Under a robot vacuum cleaner's brush roller goes a frame that keeps the roller in, leads dirt to the bin and comes off by hand for cleaning; 100,000 a year. In mm from the floor and the robot's centre, front at -y: the roller, 142 long and 39 across, turns at y 40, z 18, in a housing with its foot at z 8.2, windows 7.4 wide from z 20 to 24 at x ±55 (front wall, from y 18 to 20) and x ±69 (rear wall, inside at y 63), a 120 wide bin mouth starting at z 15.5, and screw heads at (-86, 24.5), (-86, 57) and (25, 13.5). The housing's ends are inside at x ±78, and from x 80 on a gearbox hangs down to z 4.7. A loose 15 mm square bearing block, from x -77.7 to -84.2, must be held up and in, and a rubber lip 116 x 1.5 should touch the floor behind the roller; sills may press on the frame with part of the robot's 26 N.

The guard has to snap on and off many times and take knocks, so it is moulded in tough PC-ABS, with a 2 mm plate at z 6.

- **Window:** 145 x 35 mm. At the plate's top the bristles are 33.5 mm wide, so they pass with about 0.8 mm each side.
- **Hooks:** four hooks enter the housing's windows. Both flanks of each barb are ramps, so a firm pull releases them without a tool. Openings in the plate let the mould form the barbs without slides.
- **Dirt:** a ramp rises from behind the roller to the mouth's sill. The rubber lip is glued into a slot 4 mm deep. Low fences beside the window come down to z 3.5 and make the air enter from ahead; their sloped ends ride over edges.
- **Bearing:** a pad supports the block and a rib behind it stops it sliding out, so the guard locks the roller without a screw.
- **Front edge:** the screw head at (25, 13.5) sits in a notch 6 mm wide, open to the plate's front edge. A round hole would leave a strip only 0.5 mm wide there, which would fill badly and break at a knock. Behind the notch, 6 mm of plate remain up to the window.

The part in CadQuery (millimetres):

```python
"""Guard."""

import math

import cadquery as cq

SIDES = (1, -1)  # left, right
THIN = 2
SLIGHT = 0.6
SHUT = 3
ROOT = 0.8
BODY_R = 160
HEIGHT = 72
ROLLER_Y = 40
ROLLER_Z = 18
CORE_HALF = 71
TUNNEL_R = 20
TUNNEL_HALF = 78
BULKHEAD_Y = 65
MOUTH, MOUTH_Z = (120, 18), 24.5
CAP_LONG = 5
BLOCK = 15
BLOCK_DEEP = 6.5
SADDLE_END = -90.5
FELT_GAP = 1.7
BLOCK_X = -CORE_HALF - CAP_LONG - FELT_GAP
HEAD_SCREWS = [(-86, 24.5), (-86, 57), (25, 13.5), (87, 60)]
GUARD_Z = 6
GUARD_FRONT = 10
FRONT_HOOK_X = 55
REAR_HOOK_X = 69
HOOK_WIDE = 8
CATCH_Z = 20
GUARD_WINDOW, FENCE_X, FENCE_Z = 17.5, (73, 75.2), 3.5
LIP_Y, LIP_SIZE, LIP_SUNK = 60.2, (116, 10, 1.5), 4


def patch(x0, x1, y0, y1, z, height, radius=0.3, taper=0):
    """A block on a rounded rectangle between four edges, standing on z."""
    outline = cq.Sketch().rect(abs(x1 - x0), abs(y1 - y0)).vertices().fillet(radius)
    return (
        cq.Workplane("XY", origin=((x0 + x1) / 2, (y0 + y1) / 2, z))
        .placeSketch(outline)
        .extrude(height, taper=taper)
    )


def across(profile, x0, x1, z0, z1, lean=SLIGHT):
    """A side profile in y and z, drawn from x0 to x1; its flanks lean in from z0 to z1."""
    inset = abs(z1 - z0) * math.tan(math.radians(lean))
    flanks = (
        cq.Workplane("XZ")
        .polyline([(x0, z0), (x1, z0), (x1 - inset, z1), (x0 + inset, z1)])
        .close()
        .extrude(BODY_R, both=True)
    )
    return (
        cq.Workplane("YZ", origin=(x0 - 1, 0, 0))
        .polyline(profile)
        .close()
        .extrude(x1 - x0 + 2)
        .intersect(flanks)
    )


def hook_places():
    """The guard's hooks: each stands on its origin, its barb towards +y."""
    return [(s * x, y) for x, y in ((FRONT_HOOK_X, ROLLER_Y - TUNNEL_R - THIN - 0.3), (REAR_HOOK_X, BULKHEAD_Y - THIN - 0.4)) for s in SIDES]


top, sill = GUARD_Z + THIN, MOUTH_Z - MOUTH[1] / 2
window = (ROLLER_Y - GUARD_WINDOW, ROLLER_Y + GUARD_WINDOW)

guard = patch(SADDLE_END - THIN, TUNNEL_HALF + 1.6, GUARD_FRONT, BULKHEAD_Y + 0.5, GUARD_Z, THIN, 2)
guard = guard.cut(patch(-CORE_HALF - 1.5, CORE_HALF + 1.5, *window, GUARD_Z, THIN, 1))
guard = guard.cut(
    cq.Workplane("XY", origin=(0, 0, GUARD_Z)).pushPoints(HEAD_SCREWS[:2]).circle(3).extrude(THIN)
)
x, y = HEAD_SCREWS[2]  # so near the front edge that its head needs a notch, not a hole
guard = guard.cut(patch(x - 3, x + 3, GUARD_FRONT - 3, y + 3, GUARD_Z, THIN, 2))
for x, y in hook_places():
    guard = guard.cut(patch(x - HOOK_WIDE / 2, x + HOOK_WIDE / 2, y - 0.15, y + 1.8, GUARD_Z, THIN))

# the dirt flies up this ramp into the bin
ramp = [(window[1], top), (BULKHEAD_Y - THIN - 0.4, top), (BULKHEAD_Y - THIN - 0.5, sill), (BULKHEAD_Y - THIN - 2.4, sill)]
guard = guard.union(across(ramp, -MOUTH[0] / 2, MOUTH[0] / 2, top, sill))

# ramped fences beside the window make the air come in along the floor from ahead
fence = [(GUARD_FRONT + 1, GUARD_Z), (window[0], FENCE_Z), (window[1], FENCE_Z), (BULKHEAD_Y - 0.5, GUARD_Z)]
for s in SIDES:
    guard = guard.union(across(fence, *sorted(s * x for x in FENCE_X), GUARD_Z, 0))

for x, y in hook_places():
    # both flanks of the barb are ramps, so that a firm pull takes the guard off
    hook = [(y - 1.8, top), (y - 0.15, top), (y, CATCH_Z - 0.2), (y + 1, CATCH_Z + 0.8),
            (y + 0.95, CATCH_Z + 1.3), (y - 0.3, CATCH_Z + 3.6), (y - 1.4, CATCH_Z + 3.6)]
    guard = guard.union(across(hook, x - HOOK_WIDE / 2 + 0.4, x + HOOK_WIDE / 2 - 0.4, top, HEIGHT, lean=SHUT))

# guides behind the housing's front wall keep the hooks in their windows
for s in SIDES:
    guard = guard.union(
        patch(s * (CORE_HALF + 1), s * (TUNNEL_HALF - 0.3), ROLLER_Y - TUNNEL_R - 0.05, ROLLER_Y - TUNNEL_R + THIN,
              top, ROLLER_Z - top, ROOT, taper=SLIGHT)
    )

# a pad under the bearing block, and the rib that locks it
guard = guard.union(
    patch(BLOCK_X - 6, BLOCK_X - 1, ROLLER_Y - 4, ROLLER_Y + 4, top, ROLLER_Z - BLOCK / 2 - 0.05 - top)
)
guard = guard.union(
    patch(BLOCK_X - BLOCK_DEEP - 1.9, BLOCK_X - BLOCK_DEEP - 0.1, ROLLER_Y - 4.5, ROLLER_Y + 4.5, top, 8, taper=SLIGHT)
)

lip_long, lip_thick = LIP_SIZE[0] + 0.3, LIP_SIZE[2] + 0.05
guard = guard.cut(
    patch(-lip_long / 2, lip_long / 2, LIP_Y - lip_thick / 2, LIP_Y + lip_thick / 2, GUARD_Z, LIP_SUNK, 0.2, taper=SLIGHT)
)

result = guard
```
